Crews hang a long tool or a folded stretcher on the outside of a carrier's door. Its foot stands in another bracket; yours takes the head. The head is 96 high, lies flat towards the door and must not slide up or down. Allow 300 N in any direction, for jolts.

The door is a flat, upright aluminium skin, 6 mm thick. Two M6 x 16 screws come through it from inside, 150 apart on a vertical line; their midpoint is the datum. A plugged slot begins 134 to one side, and a lashing ring 169 below. Stay within 50 of the skin, because of the vehicle's width. Expect rain, mud and knocks. We need 480 a year.

The head needs a cradle with stops at both ends, and the screws need depth, so the thickness jumps from thin to thick all over the piece. Milling that from solid would turn most of the block into chips. At 480 a year I have it investment-cast in A356, fed through its flat back, and only the two threads are cut.

The base is 135 x 232 and 4 thick, with 20 mm corners, and spreads the load on the skin. The head lies on raised pads. Below, a ramp rises from 11 to 22; above, a short slope leads to a wall that rises from 16 to 27. At the pads' height of 14 there is 97 between the two slopes for the head of 96.

Both stops stand over the screws. That gives each M6 a blind thread 16 deep with at least 6 mm of metal above it, so no water gets through. The highest point is 36 from the skin.

The stops alone would not hold the head against 300 N in any direction. Nothing in them keeps the head from coming away from the door or sliding out sideways, and the ramp stands at only 26.6 degrees to the skin, so 300 N downwards push the head out with up to 300 / tan 26.6° = 600 N. Upwards it is worse: the short slope rises only 4 in 14, so until the head meets the wall, 300 N push it out with up to 300 x 14 / 4 = 1050 N. So each pad has a window for a strap, 28 wide and 6 high, right on the base and with its upper edges, on which the strap bears, rounded by 2; between the windows the middle rib is cut down to the base. Soluble cores form the windows in the wax. A 25 mm ratchet strap through both windows and round the head, drawn to 800 N, then presses the head on the pads with 1600 N. That is more than the 1050 N, and at a friction of 0.2 it holds 320 N sideways. Without it the head is not held, so a strap goes with every bracket.

The part in CadQuery (millimetres):

```python
"""Upper bracket. Takes the head of a tool or stretcher, whose foot stands in the lower bracket."""

import cadquery as cq

UPPER_BRACKET = (135, 232, 4)
BRACKET_SCREWS = 150
BASE = (True, True, False)
drilled = True

width, height, base = UPPER_BRACKET
bracket = cq.Workplane("XY").box(width, height, base, centered=BASE).edges("|Z").fillet(20)
for (x, y), size in (((32, 31), (24, 48, 14)), ((-32, 31), (24, 48, 14)), ((0, 9), (30, 94, 11)), ((32, -74), (22, 32, 16)), ((-32, -74), (22, 32, 16))):
    bracket = bracket.union(cq.Workplane("XY").box(*size, centered=BASE).translate((x, y, 0)))
bracket = bracket.cut(cq.Workplane("XY").box(8, 44, 20, centered=BASE).translate((0, 8, base + 1)))

# a strap's way: a window in each pad, and no rib between them
strap = cq.Workplane("XY").box(100, 28, 20, centered=BASE).translate((0, 31, base))
for x in (32, -32):  # what stays of the pads above it
    pad = cq.Workplane("XY").box(24, 28, 20, centered=BASE).edges("|Y").fillet(2)
    strap = strap.cut(pad.translate((x, 31, base + 6)))
bracket = bracket.cut(strap)

bracket = bracket.union(
    cq.Workplane("YZ")
    .polyline([(-92, 0), (-30, 0), (-30, 11), (-52, 22), (-84, 22), (-92, 15)])
    .close()
    .extrude(21, both=True)
)
bracket = bracket.union(
    cq.Workplane("YZ")
    .polyline([(54, 0), (96, 0), (96, 30), (90, 36), (84, 36), (68, 27), (68, 16), (54, 12)])
    .close()
    .extrude(42, both=True)
)
if drilled:
    bracket = bracket.cut(
        cq.Workplane("XY")
        .pushPoints([(0, -BRACKET_SCREWS / 2), (0, BRACKET_SCREWS / 2)])
        .circle(3)
        .extrude(16)
    )

result = bracket
```
